A lift's tool plate, 53 mm wide, has to carry a gripper and a pressing foot on one piece; 12 a year, indoors. The datum is midway between two M4 threads in the plate's underside at y = ±21.5, each with a 6 mm recess, 2 mm deep, for a locating sleeve; the plate ends at x = 10. The gripper's back stands at x = 20, with M5 threads at y = ±14.5, z = 26.1, an M4 at y = 0, z = 16, and two 4 mm pins, 4 mm long, at y = ±12, z = 13.7. Its axis is at x = 35.5 and its underside, with the moving slides, at z = -3.5. Below that, two jaws close to 9 mm either side of the middle, down to z = -29. On the gripper's axis a 31.5 mm rubber pad, 4 mm thick, must end at z = -47 and press with up to 216 N. With the plate raised, the lift's body reaches down to z = 10, its front at x = 10.5.

An upright, a base and a foot reaching between two jaws would be several milled pieces. As a PETG print, with supports, it is one.

The pressing load goes through a beam 14 mm wide, which leaves 2 mm to each closed jaw. Its top runs 1 mm under the gripper's slides and it is 19.5 mm deep. Where it leaves the base the bending is 216 N x 8 mm, about 2 MPa. A neck then flares to a 30 mm foot that backs the pad. It starts to widen between the jaws' ends and leaves them just under 1 mm.

The upright is 6 mm thick at the top and 9.2 mm at the root. Its holes take the gripper's two pins and three screws; the M4 low down stops the gripper from peeling the upright back.

All screw seats are bored for steel sleeves or limiters, because PETG creeps under preload. The plate screws get 9 mm of plastic and open pockets below for the key. The holes for the pins, 4.03 mm, and for the plate screws' sleeves, 6 mm, print tight and are reamed.

The model, in CadQuery:

```python
"""Left bracket. With a beam between the jaws, and on it the foot that holds the work down.

The brief's datum lies at x = 10.5 here; y and z are the same.
"""

import cadquery as cq

LEAD_IN = 0.3
PIN_PLAY = 0.03
PINCH = 0.2  # sleeves and limiters end so far short of the metal, and their screws squeeze the print until they seat
ARM_PLAY = 0.2
ARM_X1 = 110
PLATE_Z = 94
PLATE_SCREW_Y = 21.5
LEFT_THICK = 21
LEFT_PLATE = (20, 53, 8)
BRACKET_BACK = [(0.5, 0, 0), (21.3, 0, 0), (24.5, 17, 20), (24.5, 34, 4.5), (30.5, 34, 1)]
LEFT_BRACKET = [*BRACKET_BACK, (30.5, -4, 0), (38, -4, 0), (38, -23, 0), (22, -20.5, 20), (0.5, -12, 4)]
LEFT_BRACKET_BEVEL = ((LEFT_PLATE[1] / 2, -8), (14, -24))  # y, z
BRACKET_EDGE_R, BRACKET_SEAT, BRACKET_COUNTERBORE_D = 0.9, 9, 9.4
BRACKET_SLEEVE = (4.2, 6)
GRIP_COUNTERBORE_D = 10.2
STAY_COUNTERBORE_D = 8.6
GRIP_LIMITER = (5.3, 7, 4)
STAY_LIMITER = (4.2, 5.5, 5)
BEAM_W, BEAM_X, BEAM_TOP, BEAM_Z, BEAM_R, BEAM_EDGE_R = 14, 61.5, -4.5, -24, 8, 1.5
FOOT_D = 30
FOOT_Z = -43
FOOT_NECK = [(6.8, BEAM_Z + 1), (7.3, -27), (9.8, -31), (13.6, -34.8), (FOOT_D / 2, -39.5)]
GRIP_X, GRIP_Z = 156, 100.5
GRIP_MOUNT_Y = 14.5
GRIP_MOUNT_Z = 19.6
GRIP_STROKE = 4.5
PIVOT_Y = 12
PIVOT_Z = 7.2
PIVOT_PIN = (4, 32)
CROSS_PIN_Z = PIVOT_Z + GRIP_STROKE / 2


def seated(body, plane, seat, points, d, length, head_d, room):
    """A sleeve's hole below each place, and room for its screw's head above."""
    start = cq.Workplane(plane, origin=seat).workplane(offset=room)
    return body.copyWorkplane(start).pushPoints(points).cboreHole(d, head_d, room, room + length)


def outline(corners):
    """A face through corners (u, v) or (u, v, radius)."""
    points = [c[:2] for c in corners]
    sketch = cq.Sketch().polygon([*points, points[0]])
    for c in corners:
        if len(c) > 2 and c[2]:
            sketch = sketch.vertices(cq.selectors.NearestToPointSelector((c[0], c[1], 0))).fillet(c[2]).reset()
    return sketch


UPRIGHT_FACE = BRACKET_BACK[4][0]
UPRIGHT_ROOT_T = UPRIGHT_FACE - BRACKET_BACK[1][0]
PLATE_SCREWS = [(y, LEFT_THICK / 2) for y in (-PLATE_SCREW_Y, PLATE_SCREW_Y)]  # y, x
GRIP_SCREWS = [(GRIP_Z + GRIP_MOUNT_Z - PLATE_Z, y) for y in (-GRIP_MOUNT_Y, GRIP_MOUNT_Y)]  # z, y
GRIP_DOWELS = [(y, GRIP_Z + PIVOT_Z - PLATE_Z) for y in (-PIVOT_Y, PIVOT_Y)]  # y, z
STAY_AT = (GRIP_Z + CROSS_PIN_Z - PLATE_Z, 0)  # z, y


def bracket_blank(corners):
    """As wide as its tool plate."""
    return (
        cq.Workplane("XZ")
        .placeSketch(outline(corners))
        .extrude(LEFT_PLATE[1] / 2, both=True)
        .faces("|Y")
        .edges()
        .filter(lambda e: abs(e.Center().z) > 0.1)
        .fillet(BRACKET_EDGE_R)
    )


def bracket_holes(body):
    body = seated(body, "YX", (0, 0, -BRACKET_SEAT), PLATE_SCREWS,
                  BRACKET_SLEEVE[1], BRACKET_SEAT, BRACKET_COUNTERBORE_D, -BEAM_Z)
    body = seated(body, "ZY", (UPRIGHT_FACE - GRIP_LIMITER[2] - PINCH, 0, 0), GRIP_SCREWS,
                  GRIP_LIMITER[1] + ARM_PLAY, GRIP_LIMITER[2] + PINCH, GRIP_COUNTERBORE_D, UPRIGHT_ROOT_T)
    body = seated(body, "ZY", (UPRIGHT_FACE - STAY_LIMITER[2] - PINCH, 0, 0), [STAY_AT],
                  STAY_LIMITER[1] + ARM_PLAY, STAY_LIMITER[2] + PINCH, STAY_COUNTERBORE_D, UPRIGHT_ROOT_T)
    dowel_d = PIVOT_PIN[0] + PIN_PLAY
    return (
        body.copyWorkplane(cq.Workplane("YZ", origin=(UPRIGHT_FACE, 0, 0)))
        .pushPoints(GRIP_DOWELS)
        .cskHole(dowel_d, dowel_d + 2 * LEAD_IN, 90, UPRIGHT_ROOT_T)
    )


(y0, z0), (y1, z1) = LEFT_BRACKET_BEVEL
ledge, top = LEFT_BRACKET[6][0], BEAM_TOP

beam = (
    cq.Workplane("XZ")
    .placeSketch(outline([
        (ledge - 8, top), (BEAM_X, top), (BEAM_X, BEAM_Z, BEAM_R), (ledge, BEAM_Z), (ledge - 8, BEAM_Z + 3)]))
    .extrude(BEAM_W / 2, both=True)
    .faces("|Y")
    .edges()
    .filter(lambda e: e.Center().x > ledge and e.Center().z < top - 0.1)
    .fillet(BEAM_EDGE_R)
)

foot = (
    cq.Workplane("XZ", origin=(GRIP_X - ARM_X1, 0, 0))
    .spline(FOOT_NECK, tangents=[(0, -1), (0, -1)])
    .lineTo(FOOT_D / 2, FOOT_Z)
    .lineTo(0, FOOT_Z)
    .lineTo(0, FOOT_NECK[0][1] + 2)
    .lineTo(FOOT_NECK[0][0], FOOT_NECK[0][1] + 2)
    .close()
    .revolve(360, (0, 0, 0), (0, 1, 0))
)

part = bracket_blank(LEFT_BRACKET)
for way in (-1, 1):
    bevel = (
        cq.Workplane("YZ")
        .polyline([(way * y0, z0), (way * y1, z1), (way * y0, z1)])
        .close()
        .extrude(ledge)
    )
    part = part.cut(bevel)
part = bracket_holes(part).union(beam).union(foot)

result = part
```
